A pool robot runs on two endless tracks, each round a large and a small toothed wheel whose axles are fixed 318.8 mm apart, with no tensioner. The wheels have 39 and 21 teeth at 10 mm pitch, so pitch radii of 62.1 and 33.4 mm; their teeth are 3.2 mm thick, begin 2.2 mm inside the pitch line, have room behind them to 8 mm inside it, and reach from 15 mm inboard of the track's middle to a flange 10.8 mm outboard. They have no flange inboard, where the chassis arm beside the small wheel stands 18.5 mm from the track's middle. The large axle stands 65.5 mm over the floor. Each track must grip wet tile, steps and walls, bear 226 N when it jams, and survive chlorine and sun; 120,000 are needed a year.

With fixed axles and no tensioner, the track has to supply its own tension. I mould it in TPU as a closed loop, 0.5% shorter than the 940 mm path, so it goes on with a slight stretch.

The band is 34 mm wide and 3.2 mm thick; 226 N over 109 mm² is 2.1 MPa. The 94 inner teeth are 5.5 mm deep, which lets them stay in mesh when the band stretches under load. They are 4.6 mm thick at the root and 2.6 mm at the tip, so that they enter the small wheel's narrowing gaps. Each is 20.7 mm long at the root and ends 0.4 mm from the wheel's flange, which stops the track outward; inward, the band's edge meets the chassis arm after 1.5 mm.

Outside, 47 lugs at 20 mm spacing stand 2.45 mm over the band and bring it to the floor. A low rim runs along each edge. The two mould halves form the teeth, and four jaws the lugs and rims.

The part in CadQuery (millimetres):

```python
"""Track, lying flat: Z is the large wheel's axle, z = 0 the track's middle, and the small wheel lies on -X."""

import math
import cadquery as cq

TRACK_W = 34
BAND_OUT, LUG_TOP, BAND_IN, TOOTH_TIP = 1, 3.45, 2.2, 7.7  # from the track's pitch line
TRACK_SHORT = 1.2  # the track is moulded this much short at each wheel, and goes on with 0.5% of stretch
TRACK_TEETH, LARGE_TEETH, SMALL_TEETH, TRACK_PITCH = 94, 39, 21, 10
LARGE_R = LARGE_TEETH * TRACK_PITCH / math.tau
SMALL_R = SMALL_TEETH * TRACK_PITCH / math.tau
LARGE = (161, LARGE_R + LUG_TOP)
SMALL = (-157, 43.5)
WHEELBASE = math.dist(LARGE, SMALL)
FLANGE_Z = 10.8


def polar(centre, r, angle):
    return (centre[0] + r * math.cos(math.radians(angle)), centre[1] + r * math.sin(math.radians(angle)))


def teardrop(large, small, z, short=0):
    """The outline round both axles, the large one at the origin and the small one on -X; short draws both ends in."""
    a = 90 + math.degrees(math.asin((large - small) / (WHEELBASE - 2 * short)))
    big, little = lambda t: polar((-short, 0), large, t), lambda t: polar((short - WHEELBASE, 0), small, t)
    return (
        cq.Workplane("XY", origin=(0, 0, z))
        .moveTo(*big(-a))
        .threePointArc(big(0), big(a))
        .lineTo(*little(a))
        .threePointArc(little(180), little(-a))
        .close()
    )


def on_track(s):
    """The place s along the track's pitch line, with X pointing outward."""
    span = WHEELBASE - 2 * TRACK_SHORT
    wrap = math.pi / 2 + math.asin((LARGE_R - SMALL_R) / span)
    run = span * math.sin(wrap)
    length = 2 * (LARGE_R * wrap + run + SMALL_R * (math.pi - wrap))
    s, side = (s * length, 1) if s <= 0.5 else ((1 - s) * length, -1)
    along = min(max(s - LARGE_R * wrap, 0), run) / run
    angle = math.degrees(min(s / LARGE_R, wrap) + max(s - LARGE_R * wrap - run, 0) / SMALL_R)
    x, y = polar((-TRACK_SHORT - span * along, 0), LARGE_R + (SMALL_R - LARGE_R) * along, angle)
    return cq.Location((x, side * y, 0), (0, 0, 1), side * angle)


def cleat(*rows):
    """A tooth along X through rows of x, half thickness in Y, half length in Z."""
    (x0, w0, h0), (x1, w1, h1) = rows
    return (
        cq.Workplane("YZ", origin=(x0, 0, 0))
        .rect(2 * w0, 2 * h0)
        .workplane(offset=x1 - x0)
        .rect(2 * w1, 2 * h1)
        .loft(ruled=True)
    )


def track_band(out, inward, z, height):
    outer = teardrop(LARGE_R + out, SMALL_R + out, z, TRACK_SHORT).extrude(height)
    return outer.cut(teardrop(LARGE_R - inward, SMALL_R - inward, z, TRACK_SHORT).extrude(height))


half = TRACK_W / 2
rows = ((0.4, 3.3, half - 0.7, 2.6), (LUG_TOP, 1.5, half - 1.6, 1.2))  # height, half width and length, radius of the ends
sections = [
    cq.Sketch().rect(2 * w, 2 * h).vertices().fillet(r).reset().moved(cq.Location((0, 0, x))) for x, w, h, r in rows
]
lug = cq.Workplane("YZ").placeSketch(*sections).loft(ruled=True)
tooth = cleat((0.6 - BAND_IN, 2.4, FLANGE_Z - 0.4), (-TOOTH_TIP, 1.3, FLANGE_Z - 0.8))
places = [on_track(k / TRACK_TEETH) for k in range(TRACK_TEETH)]

track = track_band(BAND_OUT, BAND_IN, -half, TRACK_W)
for z in (half - 2, -half):  # a raised rim along each edge
    track = track.union(track_band(BAND_OUT + 0.6, 0, z, 2))
lugs = [lug.val().moved(place) for place in places[::2]]
teeth = [tooth.val().moved(place) for place in places]
track = track.union(cq.Workplane("XY").newObject(lugs + teeth))

result = track
```
